A ball screw's thrust bearing sits in a housing and has to be held there from the motor's end. The bearing's outer ring is 28 mm outside, and its face, about 2.5 mm wide, stands 0.4 mm proud of the housing. A lock nut 22 mm across turns with the screw and projects 10 mm from the bearing. The housing has four M4 threads on a 27 mm square about the screw's axis, and its upper face is 20 mm above that axis. The screw pushes or pulls with 700 N in service and 2,000 N at peak. Bellows cover the place. Each product has two such screws, so 40 caps are needed a year.

A flat plate with five holes is enough, laser-cut from 5 mm S235, tumbled and blackened. No recess is needed, because the bearing already stands 0.4 mm proud: the cap touches the ring first and the screws clamp it for certain. But the plate bridges that gap, so the screws are tightened to 1 Nm and no more. This gives 1 / (0.2 x 0.004) = 1,250 N a screw, or 5,000 N in all against the peak of 2,000 N. Each screw pulls 5.4 mm outside the edge on which the ring bears, and the two sections of 7 x 5 mm beside the centre hole share its moment at 45 degrees: 1,250 x 5.4 / 1.41 = 4,800 Nmm, and 4,800 / 29 = 165 MPa against a yield of 235. The usual 3 Nm for M4 would treble that and bend the cap for good.

The centre hole is the one size that needs care. At 24 mm it clears the turning lock nut by 1 mm all round and still covers 1.7 mm of the outer ring's face, inside the chamfer on its edge. The screws' 5,000 N, to which the peak adds little, is 5,000 / 137 = 36 MPa on that band.

The outline is 38 mm square with 4 mm corners. It leaves 5.5 mm from the screws' centres to the edge, and stays 1 mm below the housing's top. The screw holes are 4.5 mm, so the cap needs no exact position.

CAD program (build123d, mm):

```python
"""Bearing cap."""

from functools import cache
from itertools import product as grid
from build123d import *

CLEARANCE = {3: 3.4, 4: 4.5, 5: 5.5, 6: 6.6, 8: 9, 10: 11}
CAP_SCREW = 13.5
UP = (0, 0, 1)
DOWN = (0, 0, -1)
CUT = Mode.SUBTRACT


def level(points, z):
    return [(x, y, z) for x, y in points]


def at(points, way=DOWN):
    """A place at each point, with its -z along the way that a drill or a screw goes in."""
    return [Plane(origin=p, z_dir=-Vector(way)).location for p in points]


def outline(points, plane=Plane.XY):
    """A sketch through the points; a third number rounds that corner."""
    with BuildSketch(plane) as sketch:
        Polygon(*[p[:2] for p in points], align=None)
        for x, y, r in (p for p in points if len(p) == 3):
            fillet(sketch.vertices().sort_by_distance((x, y, 0))[0], r)
    return sketch.sketch


def rectangle(x0, x1, y0, y1, r=0, plane=Plane.XY):
    return outline([(x, y, r) if r else (x, y) for x, y in ((x0, y0), (x1, y0), (x1, y1), (x0, y1))], plane)


@cache
def turned(*profile):
    """A solid of revolution about z through the points (radius, z)."""
    with BuildPart() as part:
        revolve(outline(profile, Plane.XZ), Axis.Z)
    return part.part


def sink(points, way, *profile):
    with Locations(*at(points, way)):
        add(turned((0, 0), *profile), mode=CUT)


def drill(points, d, depth, way=DOWN):
    sink(points, way, (d / 2, 0), (d / 2, -depth), (0, -depth))


HOUSING_SCREWS = list(grid((-CAP_SCREW, CAP_SCREW), repeat=2))

with BuildPart() as part:
    extrude(rectangle(-19, 19, -19, 19, 4), 5, UP)
    drill([(0, 0, 5)], 24, 5)
    drill(level(HOUSING_SCREWS, 5), CLEARANCE[4], 5)

result = part.part
```
